A lift chain's upper sprocket stands on a stud inside a sheet steel mast, and the thin wall behind it needs help to carry the overhang. Take the stud's middle position on the wall's outside as the datum. The wall is 3 mm thick and flat to 108 on either side, where it rounds into the mast's sides; a cap's edge hangs 36 above. The chain runs 52 inside the wall and pulls the stud down with 1.4 kN, or 3.2 kN at the drive's peak. An M10 bolt from outside holds the stud, which must shift 10 up and down to tension the chain. It is for indoor use, 150 a year.

The pull acts 52 mm off the wall, so at peak it twists the wall with 3.2 x 52 = 166 N m. The mast's sides are stiff and the wall between them is not, so the plate should reach nearly from side to side.

I make it 204 wide, which leaves 6 mm of flat wall at each end for the weld, and 90 high, ending 3 mm under the cap. Half the moment goes each way. In a section of 90 x 7.94 that is about 47 MPa of shear. Round the slot I estimate 130 MPa at peak, still to be tested.

It is S235, laser cut with 8 mm corners. An upright slot, 11 wide with 20 between its end centres, gives the M10 bolt its travel.

CAD program (CadQuery, mm):

```python
"""Mast doubler.

z is the height above the floor, and the stud's middle position is at z = 2052.
y = 0 is the face that lies on the wall's outside; +y points out of the mast.
"""

import cadquery as cq

PL8 = 7.94
CLEAR = {3: 3.4, 4: 4.5, 5: 5.5, 6: 6.6, 8: 9, 10: 11, 20: 21}  # ISO 273, medium, but fine for M20
IDLER_Z = 2052
IDLER_TRAVEL = 20
DOUBLER_X, DOUBLER_Z = 102, (1995, 2085)  # leads the idler's moment into the mast's sides: 60 MPa at a pull of 1.4 kN, 130 at the drive's peak


def along_y(y, z):
    """The workplane across y, centred at height z, whose sketch is (x, z); it extrudes toward -y."""
    return cq.Workplane("XZ", origin=(0, y, z))


def idler_slot(y, t):
    """The idler slides here to tension the chain."""
    return along_y(y, IDLER_Z).slot2D(IDLER_TRAVEL + CLEAR[10], CLEAR[10], 90).extrude(t)


low, high = DOUBLER_Z
plate = (
    along_y(PL8, (low + high) / 2)
    .rect(2 * DOUBLER_X, high - low)
    .extrude(PL8)
    .edges("|Y")
    .fillet(8)
    .cut(idler_slot(PL8, PL8))
)

result = plate
```
